This is the robot-side body of an air-operated tool changer; we need 800 a year, and light. Datum: centre of the coupling face, z outward, y along the piston.

- Robot flange: four M3 screws on a 20 mm circle at 45°, 14 mm pilot 2 mm deep, 3 mm dowel pins at x ±10 that also rise into the sockets.
- Tool plate: 6 mm posts, 8.3 long, at x ±10, to repeat within 0.02 mm. Its pocket, 9 wide and 3 deep, spans y −14 to 20.
- Piston: 9.44 mm with O-rings, axis z −4.4, needing bore from y −12.8 to 17, then a 10.8 mm cap and ring. Air up to 6.9 bar, M3 fittings at both ends.
- Balls: along x through 5 mm hardened sleeves, 110 N each toward the tool.
- M5 air ports at (±10, ±15.4), with rubber seals.
- Contact blocks: seats at z −5.5, M2 screws at (±17.4, ±8.7).

Room: 50 mm across, 12 mm to the flange's face.

Low mass and many accurate holes point to 7075-T6, milled from plate and anodised. The disc is 45 mm across and 8 mm thick. It grows only where the flange bolts on or the bore needs cover: a 28 mm boss and a back rib reach z −10.7, and a front rib 6.4 mm wide rises 1.3 mm into the tool's pocket. Along the front rib's foot the pressurised wall is only 0.69 mm; at 6.9 bar it carries 0.69 × 4.75 / 0.69 = 4.8 MPa.

The sockets are 6 mm and 8.5 mm deep, finished in one set-up. The left one is 0.1 mm longer along x, so pitch error can't jam the posts. The ball passage is 4.97 mm, a press fit for the sleeves. Where it crosses the bore, a 9.8 mm relief lets the O-rings pass its edges at assembly. The bore's mouth at y 17 has a lead-in, 9.9 mm across and narrowing to 9.5 over 0.6 mm: the O-rings stand 9.8 mm across and must enter 9.5 mm, and a square edge can nick them. The lead-in thins the wall at the front rib's foot to 0.49 mm, but only outside the cap's O-ring, where no air presses on it. The unlock port ends in a 0.75 mm orifice that brakes the piston. Undercuts of 7.4 mm hold the seals.

CAD program (build123d, mm):

```python
"""Master body."""

from math import radians, tan
from build123d import *

BODY_D = 45
BOLT_CIRCLE = 20  # flange of a small delta robot: 4 x M3 and two ISO 8734 dowels 3 on 20, pilot 14
PILOT_D = 14
PORT_X, PORT_Y, PORT_D = 10, 15.4, 5  # air pass-throughs, M5 x 0.8
POST_X = 10
FLUTE_D, FLUTE_DEPTH, FLUTE_ANGLES = 3, 0.6, (45, 140, 220, 315)
BAY_X, BAY_R, BAY_FLARE = 14.1, 3.3, 15  # bay of a contact block
GAP_W, GAP_R = 13.2, 2.1  # the bay's opening to the back
SCREW_X, SCREW_Y, SCREW_D = 17.4, 8.7, 2  # block screws, M2
MASTER_T, MASTER_LEDGE = 8, 5.5
BOSS_D, BOSS_T, BACK_RIB_W, BOSS_FILLET, SPIGOT_H = 28, 10.7, 9, 3.5, 1.5  # back boss and its spigot
RIB_W, RIB_H, RIB_START, RIB_END, RIB_R = 6.4, 1.3, -13.4, 17, 0.5
BOLT_HOLE_D, BOLT_SINK_D = 3.2, 7.1  # for ISO 10642 M3
SOCKET_D, SOCKET_DEPTH, SOCKET_MOUTH = 6, 8.5, 6.6
SOCKET_SLOT = 0.1  # the left socket is so much longer along x: it takes up the posts' error of pitch
SEAL_SEAT_D, SEAL_SEAT_DEPTH = 7.2, 1.2
THROAT_D, THROAT_DEPTH, UNDERCUT_D, UNDERCUT_W = 6.6, 2.6, 7.4, 0.8  # the undercut holds the seal's foot
AXIS_Z = -4.4  # piston and balls
BORE_D, BORE_END = 9.5, -12.8
BORE_MOUTH_D, BORE_MOUTH_L = 9.9, 0.6  # lead-in for the O-rings, which stand 9.8 across
RELIEF_D, RELIEF_W, RELIEF_RAMP = 9.8, 5.2, 0.3  # an O-ring passes free of the ball passage's edges on its way in
PASSAGE_D = 4.97  # the ball sleeves are pressed into it
NOTCH_D, LOW_NOTCH_Y, LOW_NOTCH_W = 11, -19, 8
CAP_SEAT_W, CAP_SEAT_R = 10.1, 1.7  # two flats under the ring keep the cap from turning
RING_D = 11.4
RING_GROOVE_W = 0.6
AIR_D = 3  # lock port in the cap and unlock port, M3 x 0.5
UNLOCK_THREAD_L, UNLOCK_DRILL_L = 4, 4.8
UNLOCK_ORIFICE_D = 0.75  # brakes the locking stroke, so that the piston doesn't hammer its taper tight
STOP_PIN_HOLE_D = 2.98
CAP_T = 1.5
AIR_CORE_D = 2.5
DOWN = (Align.CENTER, Align.CENTER, Align.MAX)
UP = (Align.CENTER, Align.CENTER, Align.MIN)
PORTS = GridLocations(2 * PORT_X, 2 * PORT_Y, 2, 2)
BOLTS = PolarLocations(BOLT_CIRCLE / 2, 4, start_angle=45)
POSTS = PolarLocations(POST_X, 2)
SCREWS = GridLocations(2 * SCREW_X, 2 * SCREW_Y, 2, 2)
FLUTES = [Rot(Z=angle) * Pos((BODY_D + FLUTE_D) / 2 - FLUTE_DEPTH, 0) for angle in FLUTE_ANGLES]


def along_bore(y):
    """The plane across the piston's bore at y, looking toward the cap."""
    return Plane((0, y, AXIS_Z), x_dir=(1, 0, 0), z_dir=(0, 1, 0))


def bay_outline():
    """The bay of a contact block, flaring toward the rim."""
    corner_y = SCREW_Y + BAY_R * tan(radians(45 - BAY_FLARE / 2))
    far_x = BODY_D / 2 + BAY_R
    far_y = corner_y + (far_x - BAY_X) * tan(radians(BAY_FLARE))
    with BuildSketch() as bay:
        Polygon((BAY_X, corner_y), (BAY_X, -corner_y), (far_x, -far_y), (far_x, far_y), align=None)
        fillet(bay.vertices().group_by(Axis.X)[0], BAY_R)
    return bay.sketch


def gap_outline():
    """The opening through which a block's tongue reaches the back."""
    with BuildSketch() as gap:
        with Locations((BAY_X, 0)):
            Rectangle(BODY_D / 2 + BAY_R - BAY_X, GAP_W, align=(Align.MIN, Align.CENTER))
        fillet(gap.vertices().group_by(Axis.X)[0], GAP_R)
    return gap.sketch


def boss_outline():
    """The master's mounting boss, and the rib that covers the bore from behind."""
    with BuildSketch() as boss:
        Circle(BOSS_D / 2)
        Rectangle(BACK_RIB_W, RIB_END, align=(Align.CENTER, Align.MIN))
        fillet([v for v in boss.vertices() if 1 < v.Y < BOSS_D / 2], BOSS_FILLET)
    return boss.sketch


def rib_outline():
    with BuildSketch() as rib:
        with Locations((0, RIB_START)):
            Rectangle(RIB_W, RIB_END - RIB_START, align=(Align.CENTER, Align.MIN))
        fillet(rib.vertices().group_by(Axis.Y)[0], RIB_R)
    return rib.sketch


def cap_seat_outline():
    """The foot of the cap's notch, with its two flats."""
    with BuildSketch() as seat:
        Circle(NOTCH_D / 2)
        Rectangle(CAP_SEAT_W, BODY_D, mode=Mode.INTERSECT)
        fillet([v for v in seat.vertices() if abs(v.Y) > CAP_SEAT_R], CAP_SEAT_R)
    return seat.sketch


def plate(thickness, ledge):
    """The fluted disc, the air ports and the bays for two contact blocks."""
    bay, gap = bay_outline(), gap_outline()
    with BuildPart() as disc:
        with BuildSketch():
            Circle(BODY_D / 2)
            with Locations(FLUTES):
                Circle(FLUTE_D / 2, mode=Mode.SUBTRACT)
        extrude(amount=-thickness)
        for outline, depth in ((bay, ledge), (gap, thickness)):
            with BuildSketch():
                with PolarLocations(0, 2):
                    add(outline)
            extrude(amount=-depth, mode=Mode.SUBTRACT)
        with Locations(PORTS.locations):
            Hole(PORT_D / 2)
        with Locations(SCREWS.locations):
            Hole(SCREW_D / 2)
    return disc.part


def turned(profile):
    """A round piece from its (radius, z) corners."""
    with BuildPart() as piece:
        with BuildSketch(Plane.XZ):
            Polygon(*profile, align=None)
        revolve(axis=Axis.Z)
    return piece.part


disc, boss, rib, cap_seat = plate(MASTER_T, MASTER_LEDGE), boss_outline(), rib_outline(), cap_seat_outline()
flank = [(RELIEF_D / 2, RELIEF_W / 2), (BORE_D / 2, RELIEF_W / 2 + RELIEF_RAMP), (0, RELIEF_W / 2 + RELIEF_RAMP)]
relief = turned([*[(r, -z) for r, z in flank[::-1]], *flank])
with BuildPart() as body:
    add(disc)
    with BuildSketch(Plane.XY.offset(-MASTER_T)):
        add(boss)
    extrude(amount=MASTER_T - BOSS_T)
    with Locations((0, 0, -BOSS_T)):
        Cylinder(PILOT_D / 2, SPIGOT_H, align=DOWN)
    with Locations(PORTS.locations):
        CounterBoreHole(THROAT_D / 2, SEAL_SEAT_D / 2, SEAL_SEAT_DEPTH, THROAT_DEPTH)
        with Locations((0, 0, -THROAT_DEPTH)):
            Cylinder(UNDERCUT_D / 2, UNDERCUT_W, align=UP, mode=Mode.SUBTRACT)
    with Locations(BOLTS.locations):
        CounterSinkHole(BOLT_HOLE_D / 2, BOLT_SINK_D / 2, counter_sink_angle=90)
    with Locations(POSTS.locations):
        CounterSinkHole(SOCKET_D / 2, SOCKET_MOUTH / 2, SOCKET_DEPTH, counter_sink_angle=90)
        Hole(STOP_PIN_HOLE_D / 2)
    with BuildSketch():
        with Locations((-POST_X, 0)):
            SlotCenterToCenter(SOCKET_SLOT, SOCKET_D)
    extrude(amount=-SOCKET_DEPTH, mode=Mode.SUBTRACT)
    with BuildSketch():
        add(rib)
    extrude(amount=RIB_H)
    with Locations(along_bore(RIB_END)):  # cylinder bore and its lead-in, cap seat, notch and ring groove
        Cylinder(BORE_D / 2, RIB_END - BORE_END, align=DOWN, mode=Mode.SUBTRACT)
        Cone(BORE_D / 2, BORE_MOUTH_D / 2, BORE_MOUTH_L, align=DOWN, mode=Mode.SUBTRACT)
    with Locations(along_bore(0)):
        add(relief, mode=Mode.SUBTRACT)
    with BuildSketch(along_bore(RIB_END)):
        add(cap_seat)
    extrude(amount=CAP_T, mode=Mode.SUBTRACT)
    with Locations(along_bore(RIB_END + CAP_T)):
        Cylinder(NOTCH_D / 2, BODY_D / 2, align=UP, mode=Mode.SUBTRACT)
        Cylinder(RING_D / 2, RING_GROOVE_W, align=UP, mode=Mode.SUBTRACT)
    with Locations(along_bore(LOW_NOTCH_Y)):  # room for the unlock fitting, its port and the orifice
        Cylinder(NOTCH_D / 2, BODY_D / 2, align=DOWN, mode=Mode.SUBTRACT)
        Box(LOW_NOTCH_W, 2 * MASTER_T, BODY_D / 2, align=DOWN, mode=Mode.SUBTRACT)
        Cylinder(AIR_D / 2, UNLOCK_THREAD_L, align=UP, mode=Mode.SUBTRACT)
        Cylinder(AIR_CORE_D / 2, UNLOCK_DRILL_L, align=UP, mode=Mode.SUBTRACT)
        Cylinder(UNLOCK_ORIFICE_D / 2, BORE_END - LOW_NOTCH_Y, align=UP, mode=Mode.SUBTRACT)
    with Locations((0, 0, AXIS_Z)):  # ball passage
        Cylinder(PASSAGE_D / 2, BODY_D, rotation=(0, 90, 0), mode=Mode.SUBTRACT)

result = body.part
```
